Each pole of a 250 A circuit breaker needs a plate between its arc chute and its line terminal, to let hot gas out over the cable lug. Heights count from the terminal conductor's upper face.
- Drops into a groove whose middle is 12.25 mm from the terminal bolt's axis. The groove is 27.8 mm wide and 2.0 mm thick at half height, narrowing to 27.5 and 1.65 mm at its ends, and 30.7 mm high.
- Leaves 11.5 mm between plate and bolt axis for the lug's end.
- The bolt head ends at 11 mm plus the lug's thickness. Gas must pass above it.
- A baffle stands about 11 mm inboard. Its slots are 2 mm wide, 2.5 and 7.5 mm either side of the middle, and the upper row runs from 16 to 26 mm. Gas shouldn't shoot straight through both.
- Insulates, and survives the gas of a 25 kA fault.
- 300,000 a year.

The plate has to insulate, stand a burst of arc gas and cost little at 300,000 a year. Vulcanised fibre does this and can be die cut flat in one stroke.

At 1.5 mm thick and 27.2 x 30.5 mm it slides into the narrow ends of the groove and leaves exactly 11.5 mm to the bolt's axis.

Three upright slots, 2.5 x 12 mm, let the gas out. They start 15.5 mm above the conductor, so the bolt head stays below them with a lug up to 4.5 mm thick. At 5.5 mm pitch they fall between the baffle's slots: only the outer two overlap these, by 0.25 mm, so the gas has to turn on its way out.

The webs between the slots and above them are 3 mm, twice the thickness, which die cuts cleanly. The slots open about 86 mm² a pole. Whether that is enough at 25 kA has to be tested.

CAD program (build123d, mm):

```python
"""Vent plate. Its foot stands level with the terminal conductor's upper face, which lies at Z = 24 here."""

from build123d import *

TERMINAL_Z = 24
FIBRE_T = 1.5
END_PLATE_W = 27.2
END_PLATE_TOP = 54.5
CUT = Mode.SUBTRACT
vents = True

with BuildPart() as plate:
    with BuildSketch(Plane.XZ):
        with Locations((0, TERMINAL_Z)):
            RectangleRounded(END_PLATE_W, END_PLATE_TOP - TERMINAL_Z, 0.8, align=(Align.CENTER, Align.MIN))
        if vents:  # above the lug and its bolt, and between the baffle's slots
            with Locations((0, END_PLATE_TOP - 9)), GridLocations(5.5, 0, 3, 1):
                SlotOverall(12, 2.5, rotation=90, mode=CUT)
    extrude(amount=FIBRE_T / 2, both=True)

result = plate.part
```
